- Seals a flat 3 mm aluminium lid against the machined rear face of a robot's cast elbow. Behind it lie motor and signal cables.
- The opening to seal round is 176 mm across. From its centre, the lid reaches 99 mm to each side, 109 up and 102 down.
- Six M4 screws clamp the lid: four at 94 mm radius (0°, 45°, 135°, 180°) and two at 45 mm each side, 86 below centre.
- Splashed coolant, oil mist and dust outside; 0 to 45 °C.
- The lid comes off for service and must seal again when refitted.
- 1,500 a year.

Coolant and oil mist rule out natural rubber and foam that soaks, so I use closed-cell NBR sponge, which doesn't soak. It also recovers after the lid has been off, which paper would not. A steel-rule die cuts the whole outline and all holes in one stroke.

The sheet is 2 mm thick and is squeezed to 1 mm. The lid is too thin for solid NBR: a 1 mm sheet of that, squeezed to 0.8 mm, pushes back with at least 1 N/mm², which makes 2.9 kN on the 2900 mm² of band between the two upper screws. These stand 133 mm apart, and even a strip of lid 80 mm wide, held stiffly at both, would bow 1.4 mm, against 0.2 mm of squeeze. Such a gasket could leak there. The sponge pushes with about 0.15 N/mm², or 440 N between the upper screws. On soft sponge the lid can tilt at these, and with six screws the same strip would still bow 1 mm, the whole squeeze. So I add a seventh M4 screw to the brief's six, midway along the top and 98 mm above centre, and the gasket has a hole for it. I have asked the lid's designer for a 4.5 mm hole there, and the elbow's designer for an M4 thread 10 mm deep and a face that leaves 1 mm for the gasket, not 0.8. The widest gap between screws is then 99 mm, at the lower sides. There 240 N bows a strip of lid 40 mm wide, free to tilt at both ends, 0.5 mm, which leaves half the squeeze. The seven screws are tightened to just 0.2 N m, with thread locker to hold them. The gasket has the lid's own outline, so a fitter can see that it lies right, and a 176 mm hole that matches the opening.

The band is 11 mm wide at the sides. The screws pass through it in 4.5 mm holes, which also hold it in place during fitting. Beside a side screw's hole, 3.75 mm of rubber is left towards the opening and 2.75 towards the outside.

CAD program (build123d, mm):

```python
"""Rear gasket."""

import math
from collections import namedtuple
from build123d import *

Sheet = namedtuple("Sheet", "thickness points holes flanges", defaults=((),))
SPONGE = (2, 1)  # closed-cell NBR: as cut, as clamped
CENTRE = ((0, 0),)


def sin(angle):
    return math.sin(math.radians(angle))


def cos(angle):
    return math.cos(math.radians(angle))


def polar(radius, angle, at=(0, 0)):
    return at[0] + radius * cos(angle), at[1] + radius * sin(angle)


def circle(d, count, first=0, at=(0, 0)):
    return tuple(polar(d / 2, first + 360 * k / count, at) for k in range(count))


CLINCH_HOLE = 5.4
REAR_PLATE_SCREWS, BORE_RING_SCREWS = (*(polar(94, a) for a in (0, 45, 135, 180)), (0, 98), (-45, -86), (45, -86)), circle(81, 4, 45)
CABLE_ROOM = 176
REAR_PLATE = Sheet(3, [(-58, -102, 4), (54, -102, 4), (99, -28, 95), (99, 41, 95), (55, 85, 30), (37, 109, 3), (-37, 109, 3), (-55, 85, 30), (-99, 41, 95), (-99, -28, 95)],
                   [(REAR_PLATE_SCREWS, 4.5), (CENTRE, 64), (BORE_RING_SCREWS, CLINCH_HOLE)])
REAR_GASKET = Sheet(SPONGE[0], REAR_PLATE.points, [(REAR_PLATE_SCREWS, 4.5), (CENTRE, CABLE_ROOM)])


def outline(points, corner=0):
    """A polygon with round corners; a third number at a point is its own radius."""
    with BuildSketch() as sketch:
        area = sum(a[0] * b[1] - a[1] * b[0] for a, b in zip(points, [*points[1:], points[0]]))
        Polygon(*[p[:2] for p in (points if area > 0 else points[::-1])], align=None)
        for p in points:
            if radius := p[2] if len(p) > 2 else corner:
                fillet(sketch.vertices().sort_by_distance((*p[:2], 0))[0], radius)
    return sketch.sketch.face()


def prism(plane, face, height, taper=0):
    with BuildPart() as part:
        extrude(plane * face, amount=height, dir=plane.z_dir, taper=taper)
    return part.part


def pierced(points, holes):
    figure = lambda size, corner: outline(size, corner) if isinstance(size, list) else Face(Wire.make_circle(size / 2))
    face = figure(points, 0)
    for spots, size in holes:
        face = face.cut(*[Pos(*spot) * figure(size, 2) for spot in spots]).face()
    return face


sheet = REAR_GASKET

t = sheet.thickness
with BuildPart() as part:
    extrude(pierced(sheet.points, sheet.holes), amount=t, dir=(0, 0, 1))
    for flange in sheet.flanges:
        along = Vector(flange.b) - Vector(flange.a)
        edge = Plane((*flange.a, t), along, (0, 0, -1))
        hinge = Axis((*flange.a, 2 * t), -along) if flange.angle > 0 else Axis((*flange.a, -t), along)
        revolve(Face(Wire.make_polygon([(*flange.a, 0), (*flange.b, 0), (*flange.b, t), (*flange.a, t)])), hinge, abs(flange.angle))
        add(prism(edge, pierced(flange.points, flange.holes), t).rotate(hinge, abs(flange.angle)))

result = part.part
```
